We need the open lower half of a battery module's case, 1,200,000 a year. Datum: centre of the base, x towards the terminals, z up.

- Four M8 bolts at (136, ±95) and (-138, ±78), 15 kN each. They clamp the floor against steel sleeves 16 mm across, whose mouths are coned from 10 to 9 mm over 0.15 mm.
- The 3.2 kg cell stack is glued to the floor and gives its heat to it. It reaches x = ±148.3, y = ±108.9; its lower edges are rounded or cut back to clear a foot radius of 4 mm.
- Live posts leave forwards at z = 14.85: 14 mm square at y = ±42, 10 mm square at y = 0. Each wears insulation that reaches 2.25 mm out from its sides. Keep metal 3 mm from the posts.
- A sheet lid is seamed on for good, its rim at z = 35. The seam puts three 0.6 mm layers outside your wall, within 305 x 225 mm.
- Vent notches shared with the lid: 28 mm wide at the rear centre, 25 mm at the front, y = ±76.

Thin walls, good heat flow and a rolled seam all point to drawn aluminium. I use 3003-H14, 0.6 mm thick, drawn in stages, trimmed and then pierced.

The wall measures 299.4 x 219.4 mm outside. With 1.8 mm of seam on each side, the case comes to 303 x 223 mm and fits the bay. Corners of 15 mm radius, nearly half the depth, let the metal flow in the draw. The foot radius is 4 mm. The top edge turns outwards into a flat flange for the lid, which stands out 2.2 mm from the wall. The seaming rolls curl it down together with the lid's edge; its length gives the half turn and about 1 mm of hook. A tray pressed with that hook already closed could not be seamed, as the lid's edge cannot be rolled up into the closed 0.6 mm gap behind the hook.

At each 9 mm bolt hole the floor rises 0.15 mm in a cone from 10 to 9 mm, which centres the sleeve's mouth. Round it the floor stays flat to carry the clamping load.

The windows are 20.5 and 16.5 mm square. That leaves 3.25 mm to the live posts and 1 mm round their insulation, so the stack can be threaded in. The vent notches run down to z = 27. Windows and notches are pierced after drawing, so they keep their shape.

CAD program (build123d, mm):

```python
"""Tray."""

from build123d import *

LENGTH, WIDTH, HEIGHT, SHEET = 303, 223, 35, 0.6
TRAY_L, TRAY_W = LENGTH - 6 * SHEET, WIDTH - 6 * SHEET  # three of the seam's five layers lie outside the wall
CORNER_R = 15
FOOT_R = 4
FLANGE, CURL_Z = 2.2, HEIGHT - 2.5 * SHEET  # how far the flange stands out from the wall; where it starts to bend
TRAY_FLANGE = ((SHEET, -90), FLANGE - SHEET / 2)  # left flat: the seaming rolls curl it down with the lid's edge
FLOOR_Z = SHEET
REAR_NOTCH, FRONT_NOTCH, NOTCH_Y, NOTCH_IN, NOTCH_R = 28, 25, 76, 6, 2
NOTCH_DOWN = 8  # depth in the tray's wall
NOTCHES = [(-LENGTH / 2, 0, REAR_NOTCH), (LENGTH / 2, -NOTCH_Y, FRONT_NOTCH), (LENGTH / 2, NOTCH_Y, FRONT_NOTCH)]
FRONT_X, FRONT_Y, REAR_X, REAR_Y = 136, 95, -138, 78
BOLTS = [(x, side * y) for x, y in ((FRONT_X, FRONT_Y), (REAR_X, REAR_Y)) for side in (-1, 1)]
BOLT_D = 9  # ISO 273 medium clearance for M8
DIMPLE_D, DIMPLE_H = 10, 0.15
CELLS = 4
CELL_T = 6.9
GLUE_T = 0.1
FILM_T = 0.2
PITCH = CELL_T + GLUE_T
STACK_Z = FLOOR_Z + FILM_T
TOP_Z = STACK_Z + CELLS * PITCH
TAB_Y = 42
TERMINAL_Z = (STACK_Z + GLUE_T + TOP_Z) / 2
TERMINAL_R = 1
POWER_SQ = 14
SENSE_SQ = 10
WINDOW_OUT = 3.25
WINDOW_R = 3
PORTS = [(-TAB_Y, POWER_SQ), (0, SENSE_SQ), (TAB_Y, POWER_SQ)]  # minus, middle, plus


def strip(start, moves, thickness):
    """Section of bent sheet. Its middle line starts along +x; a move is a length, or a radius and an angle."""
    with BuildSketch() as section:
        with BuildLine():
            at, way = Vector(start), Vector(1, 0)
            for move in moves:
                edge = JernArc(at, way, *move) if isinstance(move, tuple) else Line(at, at + way * move)
                at, way = edge @ 1, edge % 1
        trace(line_width=thickness)
    return section.sketch


def plan(inset):
    """The tray's outline, set in from its wall."""
    with BuildSketch() as outline:
        RectangleRounded(TRAY_L - 2 * inset, TRAY_W - 2 * inset, CORNER_R - inset)
    return outline.sketch


def square(size, out=0, radius=TERMINAL_R):
    """A terminal's outline, or one that lies so far outside it."""
    with BuildSketch() as outline:
        RectangleRounded(size + 2 * out, size + 2 * out, radius)
    return outline.sketch


def pan(form, z, radius, flange):
    """Sheet that follows the top of form, turns up all round at height z, and ends in its half of the seam."""
    bend = radius - SHEET / 2
    with BuildPart() as sheet:
        add(form)
        add(form.moved(Pos(Z=-SHEET)), mode=Mode.SUBTRACT)
        with BuildSketch(Plane.XZ):
            add(strip((form.bounding_box().max.X, z - SHEET / 2), [(bend, 90), CURL_Z - z + SHEET - radius, *flange], SHEET))
        sweep(path=plan(0).wire())
    return sheet.part


def drawn_tray(flange):
    with BuildPart() as form:
        extrude(plan(FOOT_R).moved(Pos(Z=FLOOR_Z)), amount=-HEIGHT)
        with Locations([(x, y, FLOOR_Z + DIMPLE_H / 2) for x, y in BOLTS]):
            Cone(DIMPLE_D / 2, BOLT_D / 2, DIMPLE_H)  # these centre the sleeves
    return pan(form.part, FLOOR_Z, FOOT_R, flange)


flange = TRAY_FLANGE

with BuildPart() as tray:
    add(drawn_tray(flange))
    with Locations(BOLTS):
        Hole(BOLT_D / 2)
    for x, y, width in NOTCHES:
        with BuildSketch(Plane.YZ.offset(x)), Locations((y, HEIGHT)):
            RectangleRounded(width, 2 * NOTCH_DOWN, NOTCH_R)
    extrude(amount=NOTCH_IN, both=True, mode=Mode.SUBTRACT)
    with BuildSketch(Plane.YZ.offset(TRAY_L / 2)):  # windows for the terminals
        for y, size in PORTS:
            with Locations((y, TERMINAL_Z)):
                add(square(size, WINDOW_OUT, WINDOW_R))
    extrude(amount=-SHEET, mode=Mode.SUBTRACT)

result = tray.part
```
